One half of a small caster wheel for a garden robot, from the wheel's middle plane outward.
- Neighbours, measured from that plane and the axle: a ball bearing, 22 mm outside and 7 wide, sits 6 to 13 mm out.
- A soft tyre, 26 wide in all, has a bore of 66 mm and an outside of 76 at its middle, which falls in an arc to 71.6 at its sides. This half carries 13 mm of it and must keep it from walking off sideways.
- The opposite half meets this one at the middle plane. Three 2.9 mm thread-forming screws come through it on a 22 mm radius, at 120° steps, and stand out 10 mm.
- A sleeve 11 mm across runs through the centre.
- Load: 70 N at the tread over roots.
- Wet soil and grass, frost; 200,000 a year.

Splitting the wheel lets a closed tyre ring be trapped between two flanges without glue, and lets each half leave its mould without slides.

- **Material:** PP-GF30, moulded. Water doesn't swell it, so the bearing seat keeps its size, and the glass keeps the thin rim stiff.
- **Bearing:** the seat is 21.92 mm for a 22 mm ring, a light press, with a lead-in. A shoulder stops the ring 6 mm from the middle. Its outer face ends 2 mm inside the wheel, away from scraping soil.
- **Tyre:** the rim is 66 mm across, and a 2 mm flange reaches 70 mm, which holds the tyre's side but stays 3 mm below the tread's crown and 0.8 mm below its edge.
- **Screws:** three 6.4 mm bosses have 2.3 mm pilot holes 12 mm deep, so that the screws don't bottom. They rise from the outer wall to the middle plane.
- **Walls:** web, rim and the hub round the seat are all about 2.5 mm, so they cool evenly and the seat stays round.

CAD program (CadQuery, mm):

```python
"""Caster boss half."""

import math
import cadquery as cq

DRAFT, FINE = math.tan(math.radians(1)), math.tan(math.radians(0.6))
SMALL_FILLET = 1.2
SMALL_BOSS_D, SMALL_PILOT_D = 6.4, 2.3
PRESS = 0.08
CASTER_W = 30
CASTER_RIM_R = 33
CASTER_SCREW_R = 22
BALL_RACE = dict(bore=8, inner=12.5, outer=22, wide=7)


def turned(points):
    """A profile of corners (r, z), revolved about z."""
    return cq.Workplane("XZ").polyline(points).close().revolve(360, (0, 0, 0), (0, 1, 0))


def post(z0, z1, d, draft=DRAFT):
    """A round post, d across at z1 and wider by draft toward z0."""
    high = z0 - z1
    return cq.Solid.makeCone(d / 2, d / 2 + draft * high, high, cq.Vector(0, 0, z1))


def pilot(d, deep, draft=FINE):
    """A screw's pilot hole with its lead-in, from z = 0 upward."""
    profile = [(0, -0.5), (d / 2 + 0.5, -0.5), (d / 2 + 0.5, 0), (d / 2, 0.6), (d / 2 - draft * deep, deep), (0, deep)]
    return turned(profile).val()


w, r, seat = CASTER_W / 2, CASTER_RIM_R, (BALL_RACE["outer"] - PRESS) / 2
screws = cq.Workplane("XY").polarArray(CASTER_SCREW_R, 90, 360, 3)
boss = post(w - 2, 0, SMALL_BOSS_D)
hole = pilot(SMALL_PILOT_D, 12)

hub = [(seat + 0.4, w), (seat, w - 0.6), (seat, w - 9), (9.5, w - 9), (9.7, 0), (13.4, 0), (13.7, w - 2.5)]
rim = [(r - 2.7, w - 2.5), (r - 2.4, 0), (r - 0.15, 0), (r, w - 2), (r + 2, w - 2), (r + 2, w)]

# the hub, the rim and the screw posts all meet the web at z = w - 2.5
web_corners = cq.selectors.BoxSelector((-r, -r, w - 2.6), (r, r, w - 2.4))

half = (
    turned(hub + rim)
    .union(screws.eachpoint(lambda loc: boss.moved(loc)))
    .edges(web_corners)
    .fillet(SMALL_FILLET)
    .cut(screws.eachpoint(lambda loc: hole.moved(loc)))
)

result = half
```
